- Carries the polyurethane buffer that ends the travel of a router's screw-driven slides, two to each of two axes: 1200 a year.
- Datum: the flat seat it is fixed to. Threads there are M8; on one axis only 10 mm of steel lies behind the seat.
- The buffer is 40 across with an M8 stud 18 long. It is hit 28 above the seat, with up to 5.4 kN.
- A ball screw's end, 32 in diameter, runs 44 beside the buffer's axis. On the block's other side a rail's bar begins 26 from that axis. On the other slide a bearing housing's foot comes within 24 of it.
- On one axis an inductive switch passes over the block, its face 61 above the seat. It senses any metal up to 12 away, and its screw heads stand 2.2 proud.

The blow wants to tip the block over its rear edge. I make it 50 long and put both M8 screws 12 behind the struck face, 38 from that edge. They then share 5.4 x 28 / 38 = 4 kN. They stand 26 apart, so the buffer's threaded hole, 22 deep, passes between them.

A width of 45 backs the whole buffer and leaves 5.5 to the screw's end, 3.5 to the rail's bar and 1.5 to the bearing housing, so the block can't grow wider. A height of 55 puts the top 6 under the switch: well within its range, and 3.8 clear of the screw heads. The block is thus the switch's target as well. Any metal would do for that; steel is the cheapest that bears the blow.

It is sawn from bright S235 bar. The screw heads are sunk 9 deep, so nothing stands above the sensed face.

The part in OpenSCAD (millimetres):

```openscad
// Stop block.

$fn = 96;
eps = 0.01;

clear_8 = 9;
sink_8 = [14, 9];      // diameter, depth

length = 50;
w = 45;
h = 55;
buffer = 28;           // its axis above the seat

stop_screws = [[-12, -13], [-12, 13]];
stud_d = 8;
stud_hole = 22;

// Hangs from the origin down along -z, and opens the face there.
module drill(d, depth) {
    translate([0, 0, -depth])
        cylinder(d = d, h = depth + eps);
}

module counterbore(clear, sink, depth) {
    drill(clear, depth);
    drill(sink[0], sink[1]);
}

// its top trips the switch that passes over it
difference() {
    translate([-length, -w / 2, 0])
        cube([length, w, h]);

    for (p = stop_screws)
        translate([p[0], p[1], h])
            counterbore(clear_8, sink_8, h + eps);

    translate([0, 0, buffer])
        rotate([90, 0, 90])
            drill(stud_d, stud_hole);
}
```
